- Holds two battery packs end to end on a drone's frame; they are changed by hand between flights.
- Datum: tray middle, x across, y toward the tail.
- Packs: 91 × 208 × 64 mm, 2.55 kg each, 2 mm apart. They rest on 4 mm foam pads, with 2 mm foam at sides and ends.
- Support, all at one height: a hub under y = −98 to 8 (a hexagon 92 mm across its flats, with a corner at each end and a 64 mm eye), with M3 threads at (0, −92) and (0, 2), and two M3 posts at (±22.5, 155).
- Straps: four, 20 mm wide, two to a pack, which must stay with the tray when undone.
- Load: 7 g downward in a hard landing; the packs must not shift in flight.
- Low mass matters.
- 0 to 40 °C, some damp.
- Quantity: 100 a year.

A bent sheet gives floor, guides and end stops in one piece. The packs and their foam need 95 × 422 mm between the lips. The lips are 15 mm high, enough to locate a pack that is still easy to lift over them.

The lips also make the 0.91 mm sheet stiff. The front overhangs the hub, whose full width begins only at y = −72, and there the landing load bends it with up to 8 N m. Even if a window and a strap slot fell at that place, the stress would be near 80 MPa, against about 190 for 5052-H32. That alloy also takes the 1 mm inside bends, where 6061-T6 may crack.

The side lips are 400 mm long and the end lips 60 wide, so the corners stay open and need no welding.

Four 52 × 58 mm windows save weight between the screw holes. Slots of 24 × 3 mm in both side lips leave a bar of metal above them, and each strap is sewn round that bar so it can't be lost.

The front end stop sets the place of the front window, y = −160. With its middle 15 mm further forward, the window would run 4 mm past the end of the side lips and leave two necks about 5 mm wide, which yield when a pack pushes on the lip with about 28 N, little more than its own weight. Here the necks, from the window's corners to the open corners of the sheet, are about three times as wide and hold about 85 N, while both packs together weigh 50 N.

The model, in build123d:

```python
"""Battery tray. Its side lips guide the packs and hold the straps, and its end lips stop the packs."""

from build123d import *

M3_CLEAR = 3.4
TRAY_T = 0.91
SPIDER_BOLT_R = 47
DECK_SCREW_Y = -112
BOARD_HOLES = 45
BOARD_Y = -212.5  # a circuit board ahead of the packs, measured from the frame's middle
TRAY_SIZE = (95, 422)
TRAY_Y = 45
TRAY_LIP = 15
TRAY_BEND = 1
TRAY_SIDE_L, TRAY_END_W, TRAY_POST_Y = 400, 60, 200
TRAY_WINDOW, TRAY_WINDOWS = (52, 58), (-160, -45, 45, 113)  # along the tray, from its middle; the first stays clear of the open corners
STRAPS = (-165, -45, 45, 120)
STRAP_SLOT = (24, 3)
STRAP_SLOT_Z = 8
CRADLES = (BOARD_Y - BOARD_HOLES / 2, BOARD_Y + BOARD_HOLES / 2, DECK_SCREW_Y, TRAY_POST_Y)
CRADLE_HOLES = [(side * BOARD_HOLES / 2, y) for y in CRADLES for side in (-1, 1)]
TRAY_POSTS = CRADLE_HOLES[6:]
TRAY_TAPS = [(0, -SPIDER_BOLT_R), (0, SPIDER_BOLT_R)]


def tray_openings():
    with BuildSketch() as floor:
        with Locations(*((0, y) for y in TRAY_WINDOWS)):
            RectangleRounded(*TRAY_WINDOW, 8)
        with Locations(*((x, y - TRAY_Y) for x, y in TRAY_TAPS + TRAY_POSTS)):
            Circle(M3_CLEAR / 2)
    return floor.sketch


openings = tray_openings()
with BuildPart() as tray:
    for plane, inside, long in ((Plane.XZ, TRAY_SIZE[0], TRAY_SIDE_L), (Plane.YZ, TRAY_SIZE[1], TRAY_END_W)):
        with BuildSketch(plane):
            with Locations((0, TRAY_LIP)):
                RectangleRounded(inside + 2 * TRAY_T, 2 * TRAY_LIP, TRAY_BEND + TRAY_T)
                RectangleRounded(inside, 2 * (TRAY_LIP - TRAY_T), TRAY_BEND, mode=Mode.SUBTRACT)
                Rectangle(2 * inside, TRAY_LIP, align=(Align.CENTER, Align.MIN), mode=Mode.SUBTRACT)
        extrude(amount=long / 2, both=True)
    extrude(openings, TRAY_T, mode=Mode.SUBTRACT)
    with BuildSketch(Plane.YZ):
        with Locations(*((y, STRAP_SLOT_Z) for y in STRAPS)):
            SlotOverall(*STRAP_SLOT)
    extrude(amount=TRAY_SIZE[0], both=True, mode=Mode.SUBTRACT)

result = tray.part
```
